Behind a motor's rear bearing, a small holder carries the magnet by which a sensor reads the shaft's angle. Taking the rear face of the bearing's inner ring as zero, the shaft goes on for 4.5 mm, tapering from 5.004 mm to 4.97 mm diameter in the first 0.3 mm, and the sensor's face lies at 8.5 mm. The magnet is a disc 6 mm across and 2.5 mm thick, magnetised across its diameter; it must sit central, 1 mm from the sensor, with its field undisturbed. The holder turns at up to 600 rpm through a fixed ring of 10 mm bore and an 11 mm hole in the end cap, and may touch only the inner ring, which is 8.5 mm outside. The yearly need is 20,000.

A steel holder would draw the magnet's field aside, so this one is turned from C360 brass, which is non-magnetic and cuts cleanly.

Its length follows from the sensor: 8.5 mm less the 1 mm gap is 7.5 mm, with the magnet flush in the end. The 5 mm bore slides over the 4.97 mm shaft and leaves 0.03 mm for adhesive. A 0.3 mm lead-in helps it start and clears the shaft's taper, so that the carrier seats against the inner ring.

The magnet's seat is 6.05 mm wide and 2.5 mm deep, turned in one chucking with the bore so that both share an axis. It leaves a step about 0.5 mm wide for the magnet to rest on. The shaft ends 0.5 mm short of the magnet and so cannot push it out.

At 8 mm outside, the carrier bears only on the inner ring and clears the fixed ring by 1 mm all round. The wall round the magnet is still nearly 1 mm.

The part in OpenSCAD (millimetres):

```openscad
// Magnet carrier. Bonded on the shaft's tail, against the rear bearing's inner ring (z = 0).

$fn = 96;

lead_in = 0.3;
carrier_d = 8;
carrier_l = 7.5;
carrier_bore = 5;
carrier_edge = 0.2;
magnet_t = 2.5;
magnet_seat = 6.05;
eps = 0.01;

module ring(outer, bore, length, edge = 0) {
    rotate_extrude()
        polygon([
            [bore / 2, 0],
            [outer / 2 - edge, 0],
            [outer / 2, edge],
            [outer / 2, length - edge],
            [outer / 2 - edge, length],
            [bore / 2, length]
        ]);
}

module carrier() {
    difference() {
        ring(carrier_d, carrier_bore, carrier_l, carrier_edge);

        // lead-in
        translate([0, 0, -eps])
            cylinder(
                h = lead_in + 2 * eps,
                r1 = carrier_bore / 2 + lead_in + eps,
                r2 = carrier_bore / 2 - eps
            );

        // magnet seat
        translate([0, 0, carrier_l - magnet_t])
            cylinder(h = magnet_t + eps, d = magnet_seat);
    }
}

carrier();
```
